This part spreads a gas and air mixture into a long flame under an oven's baffle. It is welded to a mixer with a spigot 21.6 mm in diameter and 8 mm long; the spigot's shoulder is the datum. A 26 mm wide slot guides the tube at 27 to 29 mm. At 523 to 525 mm a rail has an open-topped notch 42.4 mm wide, whose floor is 1.5 mm below the axis; there the part must slide but not turn. The back wall is at 566 mm, and the burner moves 25 mm towards it for removal. A fire wall's foot covers the first 41 mm. A flame probe lies 25 mm from the axis, 60° from the top, and ends at 61 mm. Heat is 3.2 kW, with 8 to 14 W per mm² of port. The part reaches 450 °C. We use 900 a year.

At 450 °C the tube grows about 4 mm, so only its front end can be fixed. I take 25 x 1.5 mm tube in 304 stainless, 535 mm long, which leaves 6 mm to the back wall when the burner is pushed back.

The far 40 mm is pressed flat, to about 38 x 3 mm, and its edge is welded tight. This closes the tube, and the flat lies on the notch's floor, where it slides but cannot turn.

Two rows of fifty 2 mm ports run at 60° either side of the top, 8 mm apart, from 54 to 446 mm. They start behind the fire wall's foot, within the probe's reach, and end 19 mm before the tube begins to flatten. Five more ports over the top at 54 mm carry the flame from one row to the other. Together they have 330 mm², or 9.7 W/mm². The 22 mm bore has 380 mm², more than all the ports.

The part in FreeCAD (millimetres):

```python
"""Burner tube, along z from the spigot's shoulder at z = 0, with -y up.
The far end is pressed flat and its edge welded tight; that weld is not drawn"""

import FreeCAD as App
import Part
from FreeCAD import Vector
from math import pi

TUBE_D, TUBE_WALL, TUBE_L, FLAT_L = 25, 1.5, 535, 40
FLAT_W = pi * (TUBE_D - TUBE_WALL) / 2 + TUBE_WALL
PORT_D, PORT_ANGLE = 2, 60
PORT_FIRST, PORT_PITCH, PORT_COUNT = 54, 8, 50
PORTS = [(PORT_FIRST + k * PORT_PITCH, a) for a in (-PORT_ANGLE, PORT_ANGLE) for k in range(PORT_COUNT)]
PORTS += [(PORT_FIRST, k * PORT_ANGLE / 3) for k in range(-2, 3)]  # these carry the flame across

flat, round_end = TUBE_L - FLAT_L, TUBE_L - FLAT_L - 1.2 * TUBE_D


def slot(width, height):
    """The outline of a slot shape at flat."""
    x, y = (width - height) / 2, height / 2
    a, b = Vector(x, y, flat), Vector(-x, y, flat)
    c, d = Vector(-x, -y, flat), Vector(x, -y, flat)
    return Part.Wire([
        Part.LineSegment(a, b).toShape(),
        Part.Arc(b, Vector(-width / 2, 0, flat), c).toShape(),
        Part.LineSegment(c, d).toShape(),
        Part.Arc(d, Vector(width / 2, 0, flat), a).toShape(),
    ])


def round_to_flat(d, width, height):
    """A round bar up to round_end that goes over into a slot shape at flat."""
    circle = Part.Wire([Part.makeCircle(d / 2, Vector(0, 0, round_end))])
    transition = Part.makeLoft([circle, slot(width, height)], True)
    return Part.makeCylinder(d / 2, round_end).fuse(transition)


pressed = Part.Face(slot(FLAT_W, 2 * TUBE_WALL)).extrude(Vector(0, 0, FLAT_L))
outside = round_to_flat(TUBE_D, FLAT_W, 2 * TUBE_WALL).fuse(pressed)
inside = round_to_flat(TUBE_D - 2 * TUBE_WALL, FLAT_W - 2 * TUBE_WALL, 0.1)

port = Part.makeCylinder(
    PORT_D / 2, 4 * TUBE_WALL, Vector(0, -TUBE_D / 2 - 2 * TUBE_WALL, 0), Vector(0, 1, 0)
)
ports = Part.makeCompound(
    [port.rotated(Vector(0, 0, 0), Vector(0, 0, 1), a).translated(Vector(0, 0, z)) for z, a in PORTS]
)

result = outside.cut(inside).cut(ports)
Part.show(result)
```
